- The bed of a robot gripper's drive: it holds the motor below and guides two sliding racks above.
- It closes a gripper body of 80 by 100 mm, with M3 threads at ±36 and ±46 mm from the middle. A flat 3 mm guide plate lies on top, held by the same screws.
- Motor, on the axis: spigot 16 mm across and 2 high, four M3 threads on a 26 mm circle.
- Racks: 10 mm high and 50.5 long, running along the 100 mm side. Their backs lie 20 mm either side of the axis. In use each reaches 43.5 mm from the middle.
- A pinion between them gives up to 150 N at each rack. The fingers' grip tips each rack with about 13 N m.
- A camera bracket needs two M3 threads, 24 mm apart, on one long side.
- Dust outside. Four a year.

One pocket does the guiding. It is 40.1 mm wide, so each rack's back has 0.05 mm to the wall that takes the pinion's push. It is 10.1 mm deep for racks of 10, so floor and guide plate hold them against tipping: 13 N m over 50 mm of rack is about 260 N at each end.

The pocket is 95 mm long and leaves 4 mm beyond the racks' furthest reach. At 16 mm overall, 5.9 mm of floor remain. That takes the motor's spigot and lets its screw heads sink 3.4 mm, below the sliding racks.

Solid flanks 20 mm wide stand beside the pocket. They have room for the through screws and for two M3 threads, 8 mm deep, for the camera bracket.

The palm is milled from a 6061-T6 block, with pocket corners of 3.5 mm radius. How the bronze racks wear it is to be tested.

The part in CadQuery (millimetres):

```python
"""Palm."""

import cadquery as cq

GRIP = (80, 100, 112)
PALM_T = 16
RACK_H = 10
GRIP_SCREWS = [(x, y) for x in (-36, 36) for y in (-46, 46)]
GRIP_MOTOR_PCD = 26
RACK_BACK = 20
BRACKET_SCREW_Y = 12
PITCH = {3: 0.5, 4: 0.7, 5: 0.8, 6: 1, 10: 1.5}
CLEAR = {3: 3.4, 4: 4.5, 5: 5.5, 6: 6.6, 10: 11}


def rounded(length, width, height, r):
    """A block standing on z = 0, with round upright corners."""
    return (
        cq.Workplane("XY")
        .box(length, width, height, centered=(True, True, False))
        .edges("|Z")
        .fillet(r)
    )


def tap(body, plane, points, d, depth):
    return (
        body.copyWorkplane(plane)
        .pushPoints(points)
        .hole(d, depth)
        .pushPoints(points)
        .hole(d - PITCH[d], depth + 3 * PITCH[d])
    )


floor = PALM_T - RACK_H - 0.1
rack_slot = rounded(2 * (RACK_BACK + 0.05), GRIP[1] - 5, PALM_T, 3.5)

palm = (
    rounded(GRIP[0], GRIP[1], PALM_T, 4)
    .cut(rack_slot.translate((0, 0, floor)))
    .copyWorkplane(cq.Workplane("XY", origin=(0, 0, floor)))
    .pushPoints([(0, 0)])
    .hole(16)
    .polarArray(GRIP_MOTOR_PCD / 2, 45, 360, 4)
    .cboreHole(CLEAR[3], 6.5, floor - 2.5)
    .copyWorkplane(cq.Workplane("XY", origin=(0, 0, PALM_T)))
    .pushPoints(GRIP_SCREWS)
    .hole(CLEAR[3])
)
palm = tap(
    palm,
    cq.Workplane("YZ", origin=(GRIP[0] / 2, 0, PALM_T / 2)),
    [(-BRACKET_SCREW_Y, 0), (BRACKET_SCREW_Y, 0)],
    3,
    8,
)

result = palm
```
